Under each lift screw of a rack-carrying robot, something must give the screw's housing a flat, square seat on a welded frame whose 6.35 mm floor plate isn't flat enough. The housing has an 88 mm flange with four M6 threads on a 74 mm circle, reached from below, and a 60 mm spigot that passes through to a bore in the floor plate, which alone centres it. Up to 10 mm of height is free between plate and flange. The screw presses down with up to 7.7 kN. Indoor use; 1,600 a year.

The seat has to be true after welding, so it needs metal that can be machined away without thinning the floor. I use a ring of S355, laser-cut from 9.53 mm plate and welded on. Facing it on the finished frame brings it to 8 mm.

At 90 mm outside it supports the whole 88 mm flange. The 62 mm bore leaves 1 mm all round the spigot, so the pad can't compete with the floor's bore in centring the housing, even if welding shifts it a little. Four 6.6 mm holes on the 74 mm circle pass the screws; they are drilled from below through the plate, so that they line up.

Pressure is no concern: 7.7 kN on about 2,900 mm² is 3 MPa.

CAD program (CadQuery, mm):

```python
"""Screw pad."""

import cadquery as cq

BED_T = 8
SCREW_PAD_D = 90
PAD_PLAY = 1
HOUSING_D = 60
HOUSING_BOLT_D = 74
CLEAR = {3: 3.4, 4: 4.5, 5: 5.5, 6: 6.6, 8: 9, 10: 11, 12: 13.5}


result = (
    cq.Workplane("XY")
    .circle(SCREW_PAD_D / 2)
    .circle(HOUSING_D / 2 + PAD_PLAY)
    .extrude(BED_T)
    .cut(
        cq.Workplane("XY")
        .polarArray(HOUSING_BOLT_D / 2, 0, 360, 4)
        .circle(CLEAR[6] / 2)
        .extrude(BED_T)
    )
)
```
